A 6.2 kg battery slides into a drone from the front, and this bar, swung across its face by hand, keeps it there. With the pivot as datum, x to the right as seen from the front and y to the rear, the pivot is a post of 8 mm and the closed bar comes to rest against a second 8 mm post at x −180, y 12. Both posts have washers 5 mm above the plate on which the bar slides. A bought index plunger, M10 x 1 for thin plates, sits in the bar and drops its 5 mm pin into the plate at x −192, y 0. The bar opens forward by 90° and must stop against a 7 mm screw head at x 0.5, y 12. In a 3 g jolt the battery pushes forward with 182 N at x −90. One per craft, 1,000 a year, outdoors.

A flat bar with a few holes needs only a laser and a drilling jig. I use 6061-T6, 4.76 mm thick, which slides under the 5 mm washers with 0.24 mm to spare. It is 16 mm wide, so its rear edge meets the second post when shut, and it leaves 3 mm on either side of the M10 thread. The battery's push is carried between pivot and plunger: 85 N at the plunger times 102 mm is 8.7 N m, and 43 MPa in the solid middle. Three slots, 6 mm wide, lighten it; beside the middle they leave the stress at about 40 MPa. Past the plunger the bar runs on 36 mm as a grip. Behind the pivot a finger 4 mm wide swings against the screw head at 90°.

The part in build123d (millimetres):

```python
"""Latch bar."""

from build123d import *

LATCH_END_X = -138
LATCH_PIVOT_X = 90
LATCH_WIDTH = 16
LATCH_THICK = 4.76
LATCH_FINGER = (13, 4)
LATCH_SPACER = (5.3, 8, 5)
PLUNGER_X = -102
PLUNGER_THREAD = 10


def facing(at, way):
    """A place at that point, with its z axis running that way."""
    return Plane(at, z_dir=way).location


def outline(corners, plane=Plane.XY, radius=0):
    with BuildSketch(plane) as sketch:
        Polygon(*corners, align=None)
        if radius:
            fillet(sketch.vertices(), radius)
    return sketch.sketch


def turn(profile, axis="Z", mode=Mode.ADD):
    """Revolves a profile of (radius, place along the axis)."""
    plane, line = {"Z": (Plane.XZ, Axis.Z), "X": (Plane.YX, Axis.X)}[axis]
    revolve(outline(profile, plane), line, mode=mode)


def hole(at, along, d, depth, **more):
    """A drilled hole; more: flat bottom (angle=180), ream, tap and tap_depth."""
    return {"at": tuple(at), "along": tuple(along), "d": d, "depth": depth, **more}


def drill(holes):
    cuts = []
    for h in holes:
        r, depth = h.get("ream", h["d"]) / 2, h["depth"]
        point = 0 if h.get("angle") == 180 else 0.6 * r
        mouth = [(h["tap"] / 2, 0), (h["tap"] / 2, h["tap_depth"]), (r, h["tap_depth"])] if "tap" in h else [(r, 0)]
        cuts.append(facing(h["at"], h["along"]) * turned([(0, 0), *mouth, (r, depth), (0, depth + point)]))
    add(cuts, mode=Mode.SUBTRACT)


def turned(profile, axis="Z"):
    with BuildPart() as part:
        turn(profile, axis)
    return part.part


DOWN = (0, 0, -1)


def latch_blank():
    """The origin is its pivot; the finger behind the pivot ends its swing."""
    (length, width), end = LATCH_FINGER, LATCH_END_X - LATCH_PIVOT_X + LATCH_WIDTH / 2
    with BuildPart() as part:
        with BuildSketch():
            SlotCenterPoint((end / 2, 0), (0, 0), LATCH_WIDTH)
            with Locations((length / 2, (width - LATCH_WIDTH) / 2)):
                Rectangle(length, width)
            with Locations(*((x - LATCH_PIVOT_X, 0) for x in (-26, 26))):
                SlotOverall(28, 6, mode=Mode.SUBTRACT)
            with Locations((end + 8, 0)):
                SlotOverall(20, 6, mode=Mode.SUBTRACT)
        extrude(amount=LATCH_THICK)
    return part.part


LATCH_HOLES = [hole((0, 0, LATCH_THICK), DOWN, LATCH_SPACER[1] + 0.2, LATCH_THICK + 3),
               hole((PLUNGER_X - LATCH_PIVOT_X, 0, LATCH_THICK), DOWN, PLUNGER_THREAD - 1, LATCH_THICK + 5, tap=PLUNGER_THREAD, pitch=1, tap_depth=LATCH_THICK + 2.5)]

with BuildPart() as part:
    add(latch_blank())
    drill(LATCH_HOLES)

result = part.part
```
